First pinion of a micro servo's gear train, fixed to the motor shaft. Measure z along the shaft from where its knurl begins. The shaft is 0.8 mm across, with a straight 12-groove knurl 1.0 mm long up to its end.

The pinion drives a nylon wheel of 30 teeth, module 0.15, pressure angle 20°, profile shift −0.2, tip diameter 4.76 mm. That wheel's axis is 2.85 mm away and its teeth lie between z 1.4 and 2.2. The reduction is 3.75:1.

The pinion, already on the motor, goes in through a 2.21 mm hole. Torque is 0.4 mN m at stall, speed up to 33,000 rpm, reversing, in grease. We need 200,000 a year.

A 3.75:1 reduction from 30 teeth means 8 teeth. At module 0.15 their root circle is only 0.86 mm, so a bore for the 0.8 mm shaft would leave almost no wall under them. I therefore put the press fit in a plain hub below the teeth. It is 2.0 mm across, which passes the 2.21 mm hole, and 1.2 mm high.

The blind bore is 0.70 mm across and 1.0 mm deep. It bites on the knurl and ends inside the hub, so the press does not swell the teeth.

The teeth rise 1.1 mm above the hub and overlap the wheel's 0.8 mm face at both ends. The tooth load is small: 0.4 mN m / 0.6 mm = 0.7 N. Acetal runs well against the nylon wheel, and moulding forms teeth and bore in one shot.

The part in build123d (millimetres):

```python
"""Motor pinion."""

import math
from build123d import *

PINIONS = [(0.15, 8, 0.2, 1.56, 0.86), (0.15, 11, 0.5, 2.06, 1.38), (0.2, 12, 0.55, 3.0, 2.1), (0.25, 10, 0.7, 3.16, 2.08), (0.3, 8, 0.8, 3.32, 2.0)]
PRESSURE_ANGLE, BACKLASH = 20, 0.025
ROOT_ROUND = 0.3  # in modules
KNURL_BITE = 0.1
MOTOR_SHAFT_D = 0.8
MOTOR_KNURL = 1.0
PINION_HUB_D, PINION_HUB_HIGH, PINION_FACE = 2.0, 1.2, 1.1
ON_BASE = (Align.CENTER, Align.CENTER, Align.MIN)


def polar(radius, degrees):
    return radius * math.cos(math.radians(degrees)), radius * math.sin(math.radians(degrees))


def gear_outline(module, teeth, shift, tip_d, root_d, turn=0.0):
    """An involute spur gear with round roots; a tooth lies at the angle turn."""
    alpha = math.radians(PRESSURE_ANGLE)
    base = module * teeth / 2 * math.cos(alpha)
    half_gap = (math.pi / 2 - 2 * shift * math.tan(alpha) + BACKLASH / module / 2) / teeth - math.tan(alpha) + alpha
    first, last = (math.sqrt(max((r / base) ** 2 - 1, 0)) for r in (root_d / 2 + ROOT_ROUND * module, tip_d / 2 + BACKLASH / 2))
    rolls = [first + (last - first) * k / 4 for k in range(5)]
    flank = [polar(base * math.hypot(1, roll), math.degrees(half_gap + roll - math.atan(roll))) for roll in rolls]
    with BuildSketch(mode=Mode.PRIVATE) as gap:
        with BuildLine():
            left, right = (Spline(*((x, side * y) for x, y in flank)) for side in (1, -1))
            ThreePointArc(left @ 0, (root_d / 2, 0), right @ 0)
            Polyline(left @ 1, (tip_d / 2 + module, 0), right @ 1)
        make_face()
    with BuildSketch(mode=Mode.PRIVATE) as outline:
        Circle(tip_d / 2)
        with PolarLocations(0, teeth, start_angle=turn + 180 / teeth):
            add(gap.sketch, mode=Mode.SUBTRACT)
    return outline.sketch


with BuildPart() as pinion:
    Cylinder(PINION_HUB_D / 2, PINION_HUB_HIGH, align=ON_BASE)
    extrude(gear_outline(*PINIONS[0]), amount=PINION_HUB_HIGH + PINION_FACE)
    # Blind bore for the knurl, within the hub, so that the teeth don't swell
    with Locations(Location((0, 0, 0), (180, 0, 0))):
        CounterSinkHole((MOTOR_SHAFT_D - KNURL_BITE) / 2, (MOTOR_SHAFT_D + KNURL_BITE) / 2, MOTOR_KNURL, 60)

result = pinion.part
```
